On a powered leg brace, the shin is held 95 mm below the knee axis. Design the stiff guard in front of it. The same guard serves left and right, 100 a year.

Take the middle of the guard's front as datum. Behind it lies a pad 80 mm high, whose outside is flat for 26 mm across the front and then curves back at 48 mm radius. In front, a horizontal steel bar carries the guard on two M6 press-in studs, 10 mm left and right of the datum, which need 6 mm holes. A strap 2 mm thick joins each side with two 4 mm rivets, 24 mm above and below the datum, where the curve has turned 39°.

Large calves must still fit, so leave the sides and back to the straps. The knee's brake holds 132 N m, which can press the shin against the guard with 1.4 kN. Expect sweat.

132 N m over 95 mm is the 1.4 kN given, so each half of the guard carries 700 N, centred about 26 mm from the middle. At the stud holes the bending is 700 x 16 = 11,200 N mm on 102 mm³, or 110 MPa. Sheet of 3 mm in 5052-H32 carries that, resists sweat and rolls without cracking.

The inside follows the pad: 26 mm flat, then 48 mm radius. Each curve stops after 50°. That puts about 7 mm of metal beyond the rivet holes and leaves the guard a shallow dish about 104 mm wide, open for a large calf.

At 74 mm high it stays 3 mm inside the pad's edge at top and bottom, so the leg meets padding first. The blank is laser-cut with all six holes, rolled, then anodised. It is symmetrical, so one part fits both legs.

Square corners and sharp edges on 3 mm sheet could cut a hand or the other leg. So the four corners are rounded to 6 mm in the blank, and the edges all round the outline are broken by 0.5 mm on both faces before anodising. The stud holes keep their edges as cut, since the studs clinch in that metal. The model has the round corners but still draws the edges sharp, so the order must ask for the 0.5 mm break.

The model, in CadQuery:

```python
"""Shin shell. Its front faces -y and z is up. The datum, the middle of the front, lies at (0, -68, 0)."""

from math import cos, radians, sin
import cadquery as cq

SHELL_T = 3
SHELL_CORNER = 6
PAD_T = 8
WEBBING = 2
CUFF = {"oval": (48, 26, 34), "height": 80, "shell": (-140, -40), "rivets": (-51, 231)}
CUFF_SCREWS = (-10, 10)
RIVET_Z = 24


def polar(r, angle):
    return r * cos(radians(angle)), r * sin(radians(angle))


def on_oval(oval, angle, grow=0):
    radius, along_x, along_y = oval
    x, y = polar(1, angle)
    return (radius + grow) * x + along_x / 2 * (1 if x > 0 else -1), (radius + grow) * y + along_y / 2 * (1 if y > 0 else -1)


def cuff_rivets():
    """Each rivet's place on the outside of the strap, and the way it looks."""
    return [((*on_oval(CUFF["oval"], a, SHELL_T + WEBBING), z), (*polar(1, a), 0)) for a in CUFF["rivets"] for z in (-RIVET_Z, RIVET_Z)]


oval = CUFF["oval"]
start, end = CUFF["shell"]
trim = 6
height = CUFF["height"] - trim
flat = oval[1] / 2
wall = -(oval[0] + oval[2] / 2)

result = (
    cq.Workplane("XY", origin=(0, 0, -height / 2))
    .moveTo(*on_oval(oval, start))
    .threePointArc(on_oval(oval, (start - 90) / 2), (-flat, wall))
    .lineTo(flat, wall)
    .threePointArc(on_oval(oval, (end - 90) / 2), on_oval(oval, end))
    .lineTo(*on_oval(oval, end, SHELL_T))
    .threePointArc(on_oval(oval, (end - 90) / 2, SHELL_T), (flat, wall - SHELL_T))
    .lineTo(-flat, wall - SHELL_T)
    .threePointArc(on_oval(oval, (start - 90) / 2, SHELL_T), on_oval(oval, start, SHELL_T))
    .close()
    .extrude(height)
)

# Not drawn: the outline's edges are broken by 0.5 before anodising, but not those of the stud holes, where the studs clinch
result = result.edges().filter(lambda e: e.Length() < SHELL_T + 0.1).fillet(SHELL_CORNER)  # the four corners, the only edges as short as the sheet is thick

for point, way in cuff_rivets():
    rivet_hole = cq.Workplane(cq.Plane(origin=point, xDir=(0, 0, 1), normal=way)).circle(4.2 / 2).extrude(-(PAD_T + WEBBING + 1))
    result = result.cut(rivet_hole)

# clinch studs
studs = cq.Workplane("XZ", origin=(0, wall, 0)).pushPoints([(x, 0) for x in CUFF_SCREWS]).circle(6 / 2).extrude(SHELL_T)
result = result.cut(studs)
```
